- Turns the upper end of a T10 climbing belt on a portable machine where every gram is carried by hand.
- The belt is 90 mm wide, with teeth 2.5 mm high and a tracking rib 13 mm wide and 6 mm high. At its other end it runs on a toothed pulley 80.9 mm across, and both runs must be parallel.
- It runs free on a fixed 20 mm axle, on two sealed bearings of 20 x 42 x 12 mm. Their inner faces stand against an axle collar 64 mm long.
- Rails on both sides stand 96 mm apart.
- Belt pull: up to 0.8 kN in each run, the most that the bark's grip on one belt allows; 920 rpm.
- Wet bark, resin and chips.
- 80 a year.

The belt needs no teeth here. It can run on its tooth tips, provided these lie at the same depth as on the driven pulley: 80.9 - 2 × 2.5 = 75.9 mm. A plain cylinder does that and is quick to turn.

It is 6061, turned from thick tube, 88 mm long. That leaves 4 mm to each rail and puts the bearings' outer faces flush with its ends. The bearing seats are 0.025 mm tight, because the outer rings turn with the load standing still.

A solid pulley would be mostly dead weight. Through the 38 mm bore it is hollowed to a rim of 2.5 mm, stepping inward behind the rib's groove to keep 2.5 mm there too. The groove is 14 mm wide and 4.5 mm deep.

A ring recess 11 mm deep is milled into each end. It leaves 4 mm round the bearing and a 3.5 mm web that carries the rim. The part is anodised.

The part in CadQuery (millimetres):

```python
"""Tension pulley."""

import cadquery as cq

PULLEY_D = 80.9
TOOTH_H = 2.5
GUIDE_GROOVE_W, GUIDE_GROOVE_DEEP = 14, 4.5  # below the tips of the belt's teeth
IDLER_D = PULLEY_D - 2 * TOOTH_H
ROLLER_L = 88
ROLLER_BORE = 38
ROLLER_WALL = 2.5
IDLER_RECESS, IDLER_RECESS_DEEP = (50, 70), 11  # a ring recess in each end of the top pulleys
B6004 = (20, 27, 42, 12)
LEAD = 0.5  # lead-in chamfers
SEAT_PRESS = 0.025


def turned(corners):
    """A solid turned about Z from its half section through corners (r, z)."""
    return cq.Workplane("XZ").polyline(corners).close().revolve(360, (0, 0, 0), (0, 1, 0))


def guide_groove(d):
    floor = min(d, IDLER_D) / 2 - GUIDE_GROOVE_DEEP
    return cq.Workplane("XY").workplane(offset=-GUIDE_GROOVE_W / 2).circle(d).circle(floor).extrude(GUIDE_GROOVE_W)


def bearing_seat(end):
    """The room for a 6004 that opens upwards at z = end."""
    r, deep = (B6004[2] - SEAT_PRESS) / 2, B6004[3]
    return turned([(0, end), (r + LEAD, end), (r, end - LEAD), (r, end - deep), (0, end - deep)])


def roller_hollow(d):
    """The room in a roller as (diameter, half length): behind its rim, and behind the belt's groove."""
    return (d - 2 * ROLLER_WALL, ROLLER_L / 2 - B6004[3] - ROLLER_WALL), (min(d, IDLER_D) - 2 * (GUIDE_GROOVE_DEEP + ROLLER_WALL), GUIDE_GROOVE_W / 2 + ROLLER_WALL)


def plain_roller(d):
    (wide, end), (narrow, middle) = roller_hollow(d)
    half = [(0, end), (wide / 2, end), (wide / 2, middle), (narrow / 2, middle)]
    seat = bearing_seat(ROLLER_L / 2)
    return (
        cq.Workplane("XY")
        .cylinder(ROLLER_L, d / 2)
        .edges("%CIRCLE")
        .chamfer(1)
        .cut(guide_groove(d))
        .faces(">Z")
        .workplane()
        .hole(ROLLER_BORE)
        .cut(seat)
        .cut(seat.mirror("XY"))
        .cut(turned(half + [(r, -z) for r, z in half[::-1]]))
    )


recess = (
    cq.Workplane("XY")
    .workplane(offset=ROLLER_L / 2)
    .circle(IDLER_RECESS[1] / 2)
    .circle(IDLER_RECESS[0] / 2)
    .extrude(-IDLER_RECESS_DEEP)
)
pulley = plain_roller(IDLER_D).cut(recess).cut(recess.mirror("XY"))

result = pulley
```
